- Job: bolt one of two thin curved titanium sheets, which together carry a satellite's fuel tank, to a honeycomb deck.
- The sheet is 1.2 mm thick, curved to 218 mm mean radius about the tank's axis, and spans 132°. It is welded on, with its lower edge 19 mm above the deck.
- Seven M8 screws come up through the deck on the same 218 mm radius, 20° apart from −60° to +60° about the sheet's middle. Each stands 8.8 mm out of the deck.
- The deck has inserts that hold 1.7 kN each. At launch the worst screw pulls 0.6 kN.
- Welding must not spoil the threads, and no prying may add to the pull on the inserts.
- The deck is near −70 °C.
- Two a year.

The foot has to weld to titanium sheet, so it is titanium grade 2 as well. Its curved outline is cut by water jet from 19.05 mm plate, the upper side is milled down to leave a weld land, and the holes are drilled and tapped.

The base is 20 mm wide and 15 mm thick, with round ends 10 mm past the 132° arc. The seven M8 holes lie exactly under the sheet. An ordinary angle foot, with its screws to one side, would lever on the inserts; here each screw pulls in line with the load.

The threads are blind and 9 mm deep, just more than the screws reach. Their core holes end 2 mm below the top of the base.

On top stands a land 2 mm wide and 4 mm high. It matches the thin sheet, so the weld needs little heat, and it keeps the weld 10 mm above the last thread.

The model, in FreeCAD:

```python
"""Skirt foot."""

import math
import FreeCAD as App
import Part
from FreeCAD import Vector

SKIRT_R = 218
SKIRT_ANGLE = 132
SKIRT_BOLT_ANGLES = range(-60, 61, 20)
SKIRT_FOOT_W, SKIRT_FOOT_T, SKIRT_FOOT_H, SKIRT_LAND, SKIRT_THREAD = 20, 15, 19.05, 2, 9  # the bolts lie in line with the skirt; it is welded to a thin land, away from their threads
PITCH = {3: 0.5, 4: 0.7, 5: 0.8, 6: 1.0, 8: 1.25, 10: 1.5, 16: 2.0}


def polar(radius, degrees):
    return Vector(radius * math.cos(math.radians(degrees)), radius * math.sin(math.radians(degrees)), 0)


def drill(shape, d, depth, points):
    return shape.cut([Part.makeCylinder(d / 2, depth, p) for p in points])


def tap(shape, d, depth, points):
    """A blind tapped hole, with its core three pitches deeper."""
    shape = drill(shape, d, depth, points)
    return drill(shape, d - PITCH[d], depth + 3 * PITCH[d], points)


def arc_slot(radius, angle, width):
    """A slot that follows a circle about the origin, through this angle."""
    end = angle / 2
    outer, inner = radius + width / 2, radius - width / 2
    first_tip = polar(radius, -end) + polar(width / 2, -end - 90)
    last_tip = polar(radius, end) + polar(width / 2, end + 90)
    arcs = [
        Part.Arc(polar(outer, -end), polar(outer, 0), polar(outer, end)),
        Part.Arc(polar(outer, end), last_tip, polar(inner, end)),
        Part.Arc(polar(inner, end), polar(inner, 0), polar(inner, -end)),
        Part.Arc(polar(inner, -end), first_tip, polar(outer, -end)),
    ]
    return Part.Face(Part.Wire([arc.toShape() for arc in arcs]))


SKIRT_BOLTS = [polar(SKIRT_R, a) for a in SKIRT_BOLT_ANGLES]


def make_skirt_foot():
    foot = arc_slot(SKIRT_R, SKIRT_ANGLE, SKIRT_FOOT_W).extrude(Vector(0, 0, SKIRT_FOOT_T))
    land = arc_slot(SKIRT_R, SKIRT_ANGLE, SKIRT_LAND).extrude(Vector(0, 0, SKIRT_FOOT_H))
    foot = foot.fuse(land).removeSplitter()
    return tap(foot, 8, SKIRT_THREAD, SKIRT_BOLTS)


result = make_skirt_foot()
Part.show(result)
```
